We need 20,000 a year of the part that carries the lower end of a submersible pump's motor inside its tubular shell. Heights are from the underside of the lower bearing.
- Shell: 78 mm bore. A rolled bead with a 45° flank, 74 mm across at height 0, supports this part.
- Stator core: 78.09 mm across, stands on this part at height 36. Its coil heads hang down to 14, between 42 and 68 mm diameter.
- Bearing 6202 (35 mm outside, 11 mm wide): already on the shaft when the rotor is lowered in blind. It pushes down with about 110 N plus its spring preload. The rotor's air gap is only 0.3 mm.
- Capacitor: 85 g, 40 mm across, hangs on the axis by an M8 stud 10 mm long, over a 0.8 mm washer. Two leads rise from it to the coils, at 0 and 180°.
- White oil must pass freely to a diaphragm below.

One piece has to centre the bearing, support the stator and hold the capacitor. I die-cast it in A380, with walls of 2.4 to 4.2 mm that fill and cool fairly evenly. The rim, outside and bearing seat are then turned in one chucking, because any offset between them comes straight out of the 0.3 mm air gap. The finished part has one thinner place: at height 0 only 1 mm is left between the pocket's bottom corner and the corner under the web, and the bearing's thrust hangs on this neck. 110 N, acting 2 mm inside the neck's middle and spread over its 113 mm circumference, stresses it to about 13 MPa. A380 yields at about 160 MPa, so the neck holds, even with as much again in preload.

The outside is 77.9 mm, which slides into the shell, and its lower edge has a 45° chamfer to match the bead. The bearing pocket is 35.02 mm, with a flared mouth, so the bearing finds its way in unseen. A 3 mm ledge carries the outer ring, and the recess inside it keeps the inner ring and shaft end clear. The pocket's wall ends at 11 mm, 3 mm below the coil heads.

Four 10 mm holes on a 57 mm circle pass the oil, and two of them also take the leads. The 14 mm boss below gives the stud 9.2 mm of thread without letting it reach the shaft.

The model, in FreeCAD:

```python
"""Lower housing. Sits on the shell's bead and carries the stator; stock gives the die casting."""

import FreeCAD as App
import Part
from FreeCAD import Vector

SHELL_R = 40
SHELL_T = 1
SHELL_BORE_R = SHELL_R - SHELL_T
LOWER_H, LOWER_WALL, LOWER_BOSS, OIL_HOLE_D, OIL_HOLE_R = 36, 3, 14, 10, 28.5
BEARING_D = 35
BEARING_W = 11
HOUSING_R, BEARING_SEAT_R = SHELL_BORE_R - 0.05, BEARING_D / 2 + 0.01
stock = 0

r, w, seat, boss = HOUSING_R, LOWER_WALL, BEARING_SEAT_R, LOWER_BOSS
rim, lean = LOWER_H + stock, stock * 0.8

corners = [(7.5, -2 * w), (r - w - 0.4, w), (seat + w + 0.6, w), (seat - 3.2, -w)]
points = [(0, -boss - stock), (7, -boss - stock), corners[0], (seat + 1 + stock, -2 * w), (seat + 1 + stock + lean, -stock),
          (r - 1.95 + stock, -stock), (r + stock, 1.95 - stock), (r + stock + lean, rim), (r - w + 0.6, rim), *corners[1:3],
          (seat + w, BEARING_W), (seat - stock, BEARING_W), (seat - stock - lean, stock), (seat - 3, stock), corners[3], (0, -w)]
half = Part.Face(Part.makePolygon([Vector(x, 0, z) for x, z in points + points[:1]]))
housing = half.revolve(Vector(0, 0, 0), Vector(0, 0, 1), 360)

rounded = [e for e in housing.Edges if isinstance(e.Curve, Part.Circle)
           and any(abs(e.Curve.Radius - x) < 1e-4 and abs(e.Curve.Center.z - z) < 1e-4 for x, z in corners)]
housing = housing.makeFillet(1, rounded)

oil_hole = Part.makeCone(OIL_HOLE_D / 2, OIL_HOLE_D / 2 + 0.3, w + 1, Vector(OIL_HOLE_R, 0, -1))
for i in range(4):
    housing = housing.cut(oil_hole.rotated(Vector(0, 0, 0), Vector(0, 0, 1), 90 * i))

if stock:
    housing = housing.cut(Part.makeCone(3.1, 2.7, boss + 1, Vector(0, 0, -boss - 1)))
else:
    housing = housing.cut(Part.makeCylinder(4, boss + 1, Vector(0, 0, -boss - 1)))  # M8 for the capacitor's stud
    # leads the bearing into its sliding seat
    housing = housing.cut(Part.makeCone(seat, seat + 0.8, 1.5, Vector(0, 0, BEARING_W - 1.5)))

result = housing
Part.show(result)
```
